Close the rear of a robot's elbow housing. Behind this opening lie cables and a small motor, and a fitter needs to get at both.

Datum: the elbow axis, with heights measured from it. The housing's milled rear face is 52 mm behind the axis, about 104 mm wide and from −36 to 85 mm high, with rounded corners. Its opening is 68 mm wide and runs from −29 to 74 mm. A cable clip stands 17 mm out from the face, and the motor's tail 12 mm.

The elbow swings in a fork 114 mm wide, whose floor is 114 mm from the axis. Nothing may touch it.

A 1.5 mm foam gasket seals the joint and must end up 1 mm thick all round, however hard the screws are tightened. Expect splashes, knocks and wiping with mild cleaners. It should look like a finished, visible part. 600 a year.

At 600 a year a simple two-plate mould pays for a visible, hollow part, so the cap is injection moulded in white ABS with a 2 mm wall. The sides lean 8° and the outer edge is rounded by 9 mm, so it leaves the mould without slides.

It measures 101 × 118 mm with 35 mm corners, which keeps it on the housing's face and inside the fork. It is 19.5 mm high. With the 1 mm gasket gap the room inside is 18.5 mm deep, 1.5 mm more than the clip needs.

Four M3 screws sit in wells near the corners, on a 3 mm floor, so their heads are sunk. Each screw passes through a flanged sleeve, turned from hard-drawn stainless steel and 4 mm long. Its barrel, 4.5 mm outside and 3.4 mm inside, stands in a 4.6 mm hole in the floor. Its flange, 5.5 mm across and 1 mm thick, lies under the floor and rests on the metal. The screw's force goes through the steel, so the foam is squeezed to 1 mm however hard the screw is tightened.

A collar moulded on the cap in the flange's place would be crushed. At its usual 1.2 N m an M3 screw pulls with about 2000 N, which is 136 MPa on the flange's 14.7 mm², and ABS yields at about 45 MPa. The housing's cast aluminium yields at about 180 MPa and bears it. Without the flange, the barrel's 6.8 mm² would press on the aluminium with about 290 MPa and could sink in; the hard-drawn steel itself stands that.

The 5.5 mm screw head overlaps the ABS round the hole by 0.45 mm and holds the cap. A drop of epoxy keeps each sleeve in the cap when it is off. A press fit would strain the ABS, and cleaners could then crack it.

CAD program (FreeCAD, mm):

```python
"""Elbow cap. Its rim lies on y = 0, which is 53 mm behind the elbow axis, and y points to the rear; x runs across, and z is the height from the axis."""

import math
import FreeCAD as App
import Part
from FreeCAD import Vector


def polar(radius, angle, centre=(0, 0)):
    return centre[0] + radius * math.cos(math.radians(angle)), centre[1] + radius * math.sin(math.radians(angle))


def four_corners(a, b, centre=(0, 0)):
    return [(centre[0] + i * a, centre[1] + j * b) for i, j in ((1, 1), (-1, 1), (-1, -1), (1, -1))]


DRAFT = 1.5  # on cast and moulded faces
COUNTERBORE = 6
GASKET_GAP = 1
COVER_FLOOR, COVER_BOSS = 3, 9.5  # under a cover's screw; the boss round it
ELBOW_CAP_CENTRE = (0, 24.5)
ELBOW_CAP, ELBOW_CAP_HEIGHT, ELBOW_CAP_EDGE = ((-50.5, 50.5), (-34.5, 83.5), 35), 19.5, 9
ELBOW_CAP_WALL, ELBOW_CAP_DRAFT = 2, 8
ELBOW_CAP_SPOTS = four_corners(39, 41, ELBOW_CAP_CENTRE)
ELBOW_SLEEVE_HOLE = 4.6  # for glued steel sleeves, 4.5 across; their flanges, 5.5 across and 1 thick, stand in the gasket's holes and take the screws' force


def rod(d, start, end, spot, draft=0):
    """A round bar along y, d across at start; with draft it widens toward end."""
    length = end - start
    if draft:
        shape = Part.makeCone(d / 2, d / 2 + length * math.tan(math.radians(draft)), length)
    else:
        shape = Part.makeCylinder(d / 2, length)
    # The seam looks outward, so that it stays out of the bosses' open faces
    outward = math.degrees(math.atan2(spot[1] - ELBOW_CAP_CENTRE[1], spot[0] - ELBOW_CAP_CENTRE[0]))
    turn = App.Rotation(Vector(1, 0, 0), -90) * App.Rotation(Vector(0, 0, 1), -outward)
    shape.Placement = App.Placement(Vector(spot[0], start, spot[1]), turn)
    return shape


def outline(y, grow=0):
    """The cap's rounded outline at y, with its edge moved out by grow."""
    (x0, x1), (z0, z1), radius = ELBOW_CAP
    centres = [(x1 - radius, z1 - radius), (x0 + radius, z1 - radius), (x0 + radius, z0 + radius), (x1 - radius, z0 + radius)]
    corners = []
    for k, centre in enumerate(centres):
        spots = [polar(radius + grow, 90 * k + a, centre) for a in (0, 45, 90)]
        corners.append([Vector(x, y, z) for x, z in spots])
    edges = []
    for k, corner in enumerate(corners):
        edges.append(Part.Arc(*corner).toShape())
        edges.append(Part.LineSegment(corner[2], corners[(k + 1) % 4][0]).toShape())
    return Part.Wire(edges)


def cap_dome(wall):
    height = ELBOW_CAP_HEIGHT - wall
    slim = height * math.tan(math.radians(ELBOW_CAP_DRAFT))
    cap = Part.makeLoft([outline(0, -wall), outline(height, -wall - slim)], True, True)
    crown = [e for e in cap.Edges if e.CenterOfMass.y > height - 0.01]
    return cap.makeFillet(ELBOW_CAP_EDGE - wall, crown)


def make_elbow_cap():
    outside, room = cap_dome(0), cap_dome(ELBOW_CAP_WALL)
    wells = [rod(COUNTERBORE, COVER_FLOOR, 40, spot, DRAFT) for spot in ELBOW_CAP_SPOTS]
    bosses = [rod(COVER_BOSS, -1, 40, spot, DRAFT) for spot in ELBOW_CAP_SPOTS]
    sleeves = [rod(ELBOW_SLEEVE_HOLE, -GASKET_GAP, COVER_FLOOR + 1, spot) for spot in ELBOW_CAP_SPOTS]
    return outside.cut(wells + sleeves).cut(room.cut(bosses)).removeSplitter()


result = make_elbow_cap()
Part.show(result)
```
